Design the driven rotor of an oil-flooded twin-screw air compressor, 300 a year. The male rotor's lobes turn it at 2,942 rpm with about 10 N m. Heights z start at the discharge casing's face and run toward the inlet.

- Male rotor: axis 99 mm away, five right-hand lobes, 300° twist in 215 mm. Lobe: tip R3, reaching 70 mm radius; leading flank R32.84, centred at 38 mm radius, 8° behind the tip; root radius 43 mm; R2 root rounds centred at 45 mm radius, 40.7° ahead of and 23.5° behind the tip. An R2 edge on our 54 mm pitch radius sweeps its trailing flank.
- Play between lobes: 0.1 mm.
- Housing: bore 112 mm, end wall z 215.4 with a 37.3 mm shaft hole.
- Discharge casing: 47.3 mm shaft hole. End gap to the rotor 0.03 to 0.08 mm, set by shims between the discharge bearings' inner rings.
- Discharge bearings: two 40×80×18, 4 mm apart, from z -25 outward; 14 mm M40×1.5 nut.
- Inlet bearing: 30×62×16 from z 235.
- Shaft room: z -88.5 to 254.
- We have no profile grinder.

Six flutes have to follow the male lobe closely, because every gap between them leaks air back. Each flute is therefore the envelope of the whole lobe, set back by 0.1 mm, and both flanks seal with the same play. The twist is 300 × 5/6 = 250°, left-handed. The rotor is 111.8 mm across, 0.1 mm clear of the bore all round.

I make it in one piece from C45, turned, ground on the seats and finish-milled in the flutes, then matched to a male rotor. The drive needs only 10 / 0.054 = 185 N at the pitch radius, so the flanks stay unhardened.

The flute floors lie 28.9 mm from the axis. Shaft lands of 47 and 37 mm diameter stay below them, so the cutter can run out at both ends. The nut clamps both discharge bearings against the 47 mm land, which fixes the rotor where its end gap matters most. The inlet end has a plain 30 mm seat and 0.35 mm to the end wall.

The model, in FreeCAD:

```python
"""Female rotor. It takes a tenth of the torque, 290 N along the lobes or about 140 MPa on an oil film, so the flanks stay unhardened."""

import FreeCAD as App
import Part
from FreeCAD import Vector
import math

MALE_LOBES, FEMALE_LOBES, CENTRES, MALE_R, ROOT_ROUND = 5, 6, 99, 70, 2
PITCH_R = CENTRES * MALE_LOBES / (MALE_LOBES + FEMALE_LOBES)
FEMALE_PITCH_R = CENTRES - PITCH_R
TIP_ROUND, LEADING_CENTRE = 3, (38, -8)  # the leading flank's centre: radius, angle
ROTOR_L = 215
WRAP = 300
LOBE_PLAY = 0.1
END_PLAY = 0.05
FEMALE_WRAP = -WRAP * MALE_LOBES / FEMALE_LOBES
CASING_WALL = 25
NU208 = (40, 80, 18)
NU206 = (30, 62, 16)
SPACER_L = 4
LOCK_NUT_H = 14
INLET_BEARING_Z = 235
SHOULDER = 7
SEAT_FIT = 0.02
UNDERCUT = (2, 0.4)
CENTRE_HOLE = 8
LEAD_IN = 1
Z = Vector(0, 0, 1)


def rect(radius, angle):
    """The complex number at this radius and angle."""
    return complex(radius * math.cos(angle), radius * math.sin(angle))


def phase(number):
    """The angle of a complex number."""
    return math.atan2(number.imag, number.real)


def turned(*profile):
    """A profile of (radius, z), revolved about z."""
    corners = [Vector(r, 0, z) for r, z in profile]
    return Part.Face(Part.makePolygon(corners + corners[:1])).revolve(Vector(0, 0, 0), Z, 360)


def handover():
    """Close to the housing's cusp the male tip meets the female lobe's round edge, which then sweeps down the trailing flank.
    Gives the direction of their common normal, the male rotor's turn at that moment, and its turn when the edge lies in the root."""
    apart, tip = TIP_ROUND + ROOT_ROUND, MALE_R - TIP_ROUND
    a, b, c = 4 * FEMALE_PITCH_R * CENTRES, apart * (CENTRES + FEMALE_PITCH_R), apart**2 + PITCH_R**2 - tip**2
    normal = -math.acos((b + math.sqrt(b**2 - a * c)) / a)
    turn = phase(PITCH_R + rect(2 * FEMALE_PITCH_R * math.cos(normal) - apart, normal))
    return normal, turn, turn + (math.pi + 2 * normal) * FEMALE_LOBES / MALE_LOBES


def lobe_arcs():
    """A male lobe without its trailing flank, as arcs (centre, radius, first and last direction of the outward normal), in complex numbers:
    root round, tip, leading flank, root round, root land. A hollow arc has a negative radius; the root rounds are centred on the pitch circle."""
    normal, turn, root_turn = handover()
    tip, leading = complex(MALE_R - TIP_ROUND), rect(LEADING_CENTRE[0], math.radians(LEADING_CENTRE[1]))
    leading_r = abs(tip - leading) + TIP_ROUND
    spread = math.acos((PITCH_R**2 + abs(leading) ** 2 - (leading_r + ROOT_ROUND) ** 2) / (2 * PITCH_R * abs(leading)))
    behind, ahead = rect(PITCH_R, -root_turn), rect(PITCH_R, phase(leading) + spread)
    normals = [normal - turn, *map(phase, (tip - leading, ahead - leading, ahead)), math.tau / MALE_LOBES - root_turn]
    circles = [(tip, TIP_ROUND), (leading, leading_r), (ahead, -ROOT_ROUND), (0, PITCH_R - ROOT_ROUND)]
    return [(behind, -ROOT_ROUND, -root_turn, -root_turn - math.pi / 2), *((*circle, first, last) for circle, first, last in zip(circles, normals, normals[1:]))]


def female_point(centre, radius, normal, lobe):
    """The point of the flute that this point of the lobe touches, when its normal runs through the pitch point."""
    way = rect(1, normal)
    turn = normal + math.asin((centre / way).imag / PITCH_R)
    contact = (centre + (radius + LOBE_PLAY) * way) * rect(1, -turn)
    point = (contact - CENTRES) * rect(1, -(turn * MALE_LOBES + lobe * math.tau) / FEMALE_LOBES)
    return Vector(point.real, point.imag, END_PLAY)


def crest_point(centre, radius, normal, lobe):
    """The same on a root round, which touches all at once, when its centre is the pitch point."""
    turn = phase(centre)
    contact = (centre + rect(radius + LOBE_PLAY, normal)) * rect(1, -turn)
    point = (contact - CENTRES) * rect(1, -(turn * MALE_LOBES + lobe * math.tau) / FEMALE_LOBES)
    return Vector(point.real, point.imag, END_PLAY)


def along(point, arc, lobe, count=3):
    centre, radius, first, last = arc
    return [point(centre, radius, first + (last - first) * k / (count - 1), lobe) for k in range(count)]


def shaft_seat(d, shoulder, end):
    """A ground seat from its shoulder, where it is undercut, to its lead-in."""
    r, way, (wide, deep) = d / 2, math.copysign(1, end - shoulder), UNDERCUT
    return [(r - deep, shoulder), (r - deep, shoulder + way * wide), (r, shoulder + way * wide), (r, end - way * LEAD_IN), (r - LEAD_IN / 2, end)]


def centre_hole(end):
    return [(CENTRE_HOLE / 2, end), (0, end - math.copysign(CENTRE_HOLE * math.cos(math.radians(30)), end))]


def nut_thread(bearing):
    """Where the lock nut's thread starts, at the rotor's end, and where it runs into its relief."""
    face = -CASING_WALL - 2 * bearing[2] - SPACER_L
    return face - LOCK_NUT_H - 2, face - 2


def discharge_journal(bearing):
    """Sealing land, seat of the roller and thrust bearings, and the lock nut's thread."""
    r, land, (end, relief) = bearing[0] / 2, (bearing[0] + SHOULDER) / 2, nut_thread(bearing)
    return turned((0, 1), (land, 1), (land, -CASING_WALL), *shaft_seat(2 * r + SEAT_FIT, -CASING_WALL, end)[:3], (r + SEAT_FIT / 2, relief + 3), (r - 1.2, relief + 3), (r - 1.2, relief),
                  (r, relief), (r, end + 1), (r - 1, end), *centre_hole(end))


def inlet_journal(*seats):
    """The land and the seats (diameter, end) that follow it."""
    land, shoulders = (seats[0][0] + SHOULDER) / 2, [INLET_BEARING_Z, *(end for _, end in seats)]
    return turned((0, ROTOR_L - 1), (land, ROTOR_L - 1), (land, INLET_BEARING_Z),
                  *[corner for (d, end), shoulder in zip(seats, shoulders) for corner in shaft_seat(d + SEAT_FIT, shoulder, end)], *centre_hole(shoulders[-1]))


FEMALE_SEATS = [(NU206[0], INLET_BEARING_Z + NU206[2] + 1)]


def female_profile():
    """The flutes are the envelope of the whole male lobe, so both flanks seal with the same play."""
    behind, *flanks, ahead, root = lobe_arcs()
    normal, _, root_turn = handover()
    edge = (*behind[:3], -math.pi - normal - root_turn)
    edges = []
    for lobe in range(FEMALE_LOBES):
        edges.append(Part.Arc(*along(crest_point, edge, lobe)).toShape())
        for flank in flanks:
            spline = Part.BSplineCurve()
            spline.interpolate(along(female_point, flank, lobe, 32))
            edges.append(spline.toShape())
        edges.append(Part.Arc(*along(crest_point, ahead, lobe)).toShape())
        edges.append(Part.Arc(*along(female_point, root, lobe)).toShape())
    return Part.Wire(edges)


def twisted(profile, length, angle):
    """A profile swept up the z axis while a helix turns it through the angle."""
    start = Vector(0, 0, END_PLAY)
    spine = Part.Wire(Part.makeLine(start, start + Z * length))
    helix = Part.makeHelix(360 / abs(angle) * length, length, 1, 0, angle < 0)
    helix.translate(start)
    sweep = Part.BRepOffsetAPI.MakePipeShell(spine)
    sweep.setAuxiliarySpine(helix, True, 0)
    sweep.add(profile)
    sweep.build()
    sweep.makeSolid()
    return sweep.shape()


rotor = twisted(female_profile(), ROTOR_L, FEMALE_WRAP)
rotor = rotor.fuse(discharge_journal(NU208))
rotor = rotor.fuse(inlet_journal(*FEMALE_SEATS))

result = rotor
Part.show(result)
```
